A small shutter swings behind the end face of a telescope's eye cap. This pin is its pivot, and sets how stiffly it moves.

- Cap face: 2 mm thick, with a 2.1 mm hole countersunk to 3 mm on the outside, where the user's eye comes. Nothing may stand proud there.
- Shutter: 1 mm sheet with a 3.2 mm hole, lying against the inside of that face.
- Friction: a rubber O-ring, 3 mm bore and 1 mm thick, on the shutter's inner side, to be squeezed by a fifth.
- A lens holder stands 3 mm from the cap's inside face.
- Moved by a fingernail; it must stay where it is left and never work loose.
- 200 a year, exposed to salt air.

Friction must not depend on how hard the pin is closed, so I give it a shoulder. The shoulder is 3 mm across and 1.8 mm long: 1 mm for the shutter and 0.8 mm for the O-ring, which is the fifth of squeeze asked for. It lands on the cap's inside face, and peening can't tighten the pivot beyond that.

The head is 5.5 mm across, enough to cover the ring's 5 mm, and 0.8 mm thick. The pin then takes 2.6 mm of the 3 mm available.

The tail is 2 mm, left standing about 0.3 mm proud of the cap. Peened, it fills the countersink and ends flush, with nothing to touch the eye and no thread to loosen. The price is that the pivot can't be taken apart without drilling it out. It is turned from C260, a brass ductile enough to spread without cracking.

The model, in FreeCAD:

```python
"""Eye rivet. The shutter's pivot, with its shoulder at z = 0 and its tail peened flush into the cap, or still standing."""

import FreeCAD as App
import Part
from FreeCAD import Vector

EDGE = 0.2
BLADE_T = 1
EAR_R = 2.75
PIVOT_D, RIVET_D, RIVET_HEAD_T, RIVET_SINK_D = 3, 2, 0.8, 3
CORD_GAP = 0.8
EYE_FACE_T = 2
SHOULDER_L = BLADE_T + CORD_GAP


def section(*corners):
    """Half section through (diameter, z) corners."""
    points = [Vector(d / 2, 0, z) for d, z in corners]
    return Part.Face(Part.makePolygon(points + points[:1]))


peened = True

head_d, top, sink = 2 * EAR_R, -SHOULDER_L - RIVET_HEAD_T, (RIVET_SINK_D - RIVET_D) / 2
end = EYE_FACE_T + sink * ((RIVET_SINK_D / RIVET_D + 1) * RIVET_SINK_D / RIVET_D - 2) / 3
tail = [(RIVET_D, EYE_FACE_T - sink), (RIVET_SINK_D, EYE_FACE_T), (0, EYE_FACE_T)] if peened else [(RIVET_D, end), (0, end)]
rivet = section(
    (0, top), (head_d - 2 * EDGE, top), (head_d, top + EDGE), (head_d, -SHOULDER_L),
    (PIVOT_D, -SHOULDER_L), (PIVOT_D, 0), (RIVET_D, 0), *tail
).revolve(Vector(0, 0, 0), Vector(0, 0, 1), 360)

result = rivet
Part.show(result)
```
